In an air gripper's cylinder, the rod's O-ring lies in a recess that is open on its outer side. This part closes the recess.

- The recess is 11.3 mm across, in the flat lower face of a bronze bushing.
- The rod is 7.96 mm and slides through; it must not be scored.
- The part lies in a 28 mm seat, between the bushing and a snap ring with an inner diameter of about 23.6 mm.
- At 7 bar the O-ring pushes on it with 35 N. The bushing pushes with up to 355 N, which must pass on to the snap ring.
- It may take up to 1.5 mm of the seat's length.
- Oil mist and damp air reach it.
- Quantity: 800 a year.

A flat disc does the job, so it is laser-cut from 0.8 mm stainless 304 sheet and tumbled to take off the burr next to the seal. Stainless needs no coating in the damp air below the cylinder.

The outside is 27.8 mm, which drops into the 28 mm seat and rests on the snap ring. The hole is 8.5 mm. It leaves 0.27 mm round the rod. The disc can shift 0.1 mm sideways and the rod a few hundredths, so the steel edge stays about 0.1 mm clear of the rod. An outside of 27.6 mm and a hole of 8.4 mm would miss that need by a few hundredths: the disc could shift 0.2 mm in a gap of 0.22 mm, and its edge could score the rod, tumbled or not. The gap is still small against the O-ring's 2 mm cord, which cannot creep out at 7 bar. The bushing's rim lies over the snap ring, so its 355 N passes straight through the disc, and only the 35 N from the seal has to be carried across.

The model, in CadQuery:

```python
"""Seal washer."""

import cadquery as cq

SEAT_D = 28
WASHER_D, WASHER_HOLE_D, WASHER_T = SEAT_D - 0.2, 8.5, 0.8  # the seat keeps the hole's edge off the rod

result = (
    cq.Workplane("XY")
    .circle(WASHER_D / 2)
    .circle(WASHER_HOLE_D / 2)
    .extrude(WASHER_T)
)
```
